A small servo turns a sensor on a robot car. This plate holds the servo and bolts to the car by one end. Datum: the servo's output axis, x toward the car's standoffs; sizes in mm.

- The servo's body, up to 12.2 (x) by 23 (y) with its middle at (0, 5.3), passes through the plate. The plate is screwed to the servo's top cover, which carries the ears, and the two come down over the body together; the lead leaves the body below the plate and need not pass through it.
- Its ears lie on top, 12.2 wide and 32.5 long over both. Self-tapping screws, 2 x 8, come down through them at (0, -8.6) and (0, 19.2) and must hold in the plate.
- Two M3 screws go into standoffs at (23.6, 0.3) and (23.6, 10.3).
- Loads: 0.127 N m about the axis, and 10 N downward, up to 9.6 to either side of the axis along y.
- Nothing may reach further than 40 from the axis.
- Indoor use; 20,000 a year.

The plate is a cantilever: 10 N acts 23.6 mm from the M3 screws. I take 1.6 mm FR4, drilled and routed from a panel. The weakest section is the 3.9 mm rail under the near ear. With the push on that side it carries 10.4 N, 6.4 mm from the window's edge: 10.4 × 6.4 / (3.9 × 1.6² / 6) = 40 MPa, far below what the laminate bears. It needs no mould, and the screws cut their own thread in it.

The window is 12.8 × 24.2 mm with R1 corners, which a router can cut. It clears the body by 0.3 mm at the sides and 0.6 at the ends. The ear pilots are 1.7 mm for the 2 mm screws. They leave 0.95 mm to the window, and a plate width of 32 mm leaves 1.25 outside them.

The M3 holes are 3.2 mm and stand 2.5 from the tail's edge, so 0.9 mm remains there. At stall each screw takes 127 / 10 = 12.7 N, a bearing pressure of 2.6 MPa. The outline is 34.5 × 32 mm, with R7 tail corners.

CAD program (CadQuery, mm):

```python
"""Base plate."""

import cadquery as cq

EAR_PITCH = 27.8
AXIS_TO_EAR = 8.6
CASE_Y = EAR_PITCH / 2 - AXIS_TO_EAR  # middle of the case
EAR_HOLES = [(0, CASE_Y + s * EAR_PITCH / 2) for s in (-1, 1)]
BOARD_T = 1.6
PLATE_X, PLATE_W, PLATE_R = (-8.4, 26.1), 32, 7
WINDOW_W, WINDOW_L, WINDOW_R, EAR_PILOT = 12.8, 24.2, 1, 1.7  # the plate comes down over the servo's body with the top cover, so the lead stays under it
LEG_HOLE, LEG_PITCH, LEG_EDGE = 3.2, 10, 2.5  # for two M3 standoffs on the car
LEG_HOLES = [(PLATE_X[1] - LEG_EDGE, CASE_Y + s * LEG_PITCH / 2) for s in (-1, 1)]

window = (
    cq.Workplane("XY")
    .center(0, CASE_Y)
    .rect(WINDOW_W, WINDOW_L)
    .extrude(BOARD_T)
    .edges("|Z")
    .fillet(WINDOW_R)
)

plate = (
    cq.Workplane("XY")
    .center(sum(PLATE_X) / 2, CASE_Y)
    .rect(PLATE_X[1] - PLATE_X[0], PLATE_W)
    .extrude(BOARD_T)
    .edges("|Z and >X")
    .fillet(PLATE_R)
    .cut(window)
)
plate = plate.cut(cq.Workplane("XY").pushPoints(EAR_HOLES).circle(EAR_PILOT / 2).extrude(BOARD_T))
plate = plate.cut(cq.Workplane("XY").pushPoints(LEG_HOLES).circle(LEG_HOLE / 2).extrude(BOARD_T))

result = plate
```
